A robot backs up to its charger, and two sprung pins meet two bars on its rear. Design the bar; 600 are needed a year.

- Pin: 8 mm across, rounded, 10 N. It arrives up to 40 mm off to either side and 5 mm high or low, and may slide while the robot settles.
- 5 A at 43.2 V, several dockings a day for years, in dusty indoor air.
- The bar lies on a flat insulator. Its M4 fixings sit 35 mm either side of the middle, and the lead's M4 screw 20 mm to one side, all on the bar's centre line.
- The other pole's bar lies alongside, 30 mm away from centre to centre, and must stay at least 8 mm clear.
- Both poles should use the same part.

Docking error sets the size, not current. Sideways the pin needs 2 x (40 + 4) = 88 mm, and in height 2 x (5 + 4) = 18 mm. The bar is 110 x 20 mm, which leaves 10 mm to its neighbour. Five amperes through 20 x 4 mm is next to nothing.

Copper flat bar comes in this section, so the part is sawn to length and drilled. Nickel plating keeps the face from tarnishing and stands up to the sliding pins.

A sliding pin must not catch, so all three holes are countersunk and the M4 heads lie flush. The sinks are 2.2 mm deep, which a thickness of 4 mm takes with metal to spare. The middle, where most dockings land, stays plain: the nearest sink begins 15 mm from it. With every hole on the centre line, one part serves both poles.

CAD program (OpenSCAD, mm):

```openscad
// Dock contact.

$fn = 96;

SIDES = [1, -1];
CLEAR_4 = 4.5;  // ISO 273, medium
CONTACT = [110, 20, 4];
CONTACT_HOLES = 70;
TERMINAL_X = 20;
CONTACT_SINKS = [for (s = SIDES) [s * CONTACT_HOLES / 2, 0], [TERMINAL_X, 0]];
SINK_R = 4.48;
eps = 0.01;

// Through hole with a 90 degree countersink, down from z = 0
module countersink_hole(r, sink_r, depth) {
    translate([0, 0, -depth - eps])
        cylinder(h = depth + 2 * eps, r = r);
    translate([0, 0, r - sink_r])
        cylinder(h = sink_r - r + eps, r1 = r, r2 = sink_r + eps);
}

difference() {
    translate([-CONTACT[0] / 2, -CONTACT[1] / 2, -CONTACT[2]])
        cube(CONTACT);
    for (p = CONTACT_SINKS)
        translate(p)
            countersink_hole(CLEAR_4 / 2, SINK_R, CONTACT[2]);
}
```
